- Closes an opening in the connector plate at the foot of an industrial robot, and carries a small battery board behind it, so that the board comes out with the lid when its cell is changed.
- Datum: centre of the opening, which is 66 wide and 78 high.
- Connector plate: 4 mm steel, with four M4 threads at ±34 across and ±44 up.
- Board: 64 × 76 mm, held at ±27 across and ±33 up by four M3 spacers, 8 mm high, each with a 4 mm male thread toward the lid.
- Room: levers of neighbouring plugs stand 44 mm to one side of the centre and 51 mm to the other.
- Must be earthed through its screws. Oil mist and dust; no load but handling.
- 400 a year.

The lid has to cover the opening, hold the board and conduct to the plate. I cut it by laser from 4 mm S235, 86 × 100 mm with 6 mm corners. That laps the opening by 10 mm at the sides and 11 mm above and below, and stays 1 mm clear of the nearer plug lever.

The gauge comes from the spacers: their 4 mm male threads fill the tapped M3 holes without standing out in front. Thinner sheet would let them protrude. The four outer holes are 4.5 mm, clear for M4. The small threads are drilled and tapped after cutting.

Paint would insulate the lid under its screw heads, so it is zinc-plated and earths through them.

CAD program (CadQuery, mm):

```python
"""Battery lid. Carries the battery board, and brings it out through the connector plate when the cell is changed."""

import cadquery as cq

CLEAR = {3: 3.4, 4: 4.5, 5: 5.5, 6: 6.6, 8: 9, 10: 11, 12: 13.5, 16: 17.5, 20: 22}

PLATE_GAUGE = 4
BOARD_SCREWS = [(u, v) for u in (-27, 27) for v in (-33, 33)]
LID_WIDTH, LID_HEIGHT, LID_SCREWS = 86, 100, [(u, v) for u in (-34, 34) for v in (-44, 44)]
STANDOFF_THREADS = 3

result = (
    cq.Workplane("XY")
    .rect(LID_WIDTH, LID_HEIGHT)
    .extrude(PLATE_GAUGE)
    .edges("|Z")
    .fillet(6)
    .faces(">Z")
    .workplane(origin=(0, 0, PLATE_GAUGE))
    .pushPoints(LID_SCREWS)
    .hole(CLEAR[4])
    .faces(">Z")
    .workplane(origin=(0, 0, PLATE_GAUGE))
    .pushPoints(BOARD_SCREWS)
    .hole(STANDOFF_THREADS)
)
```
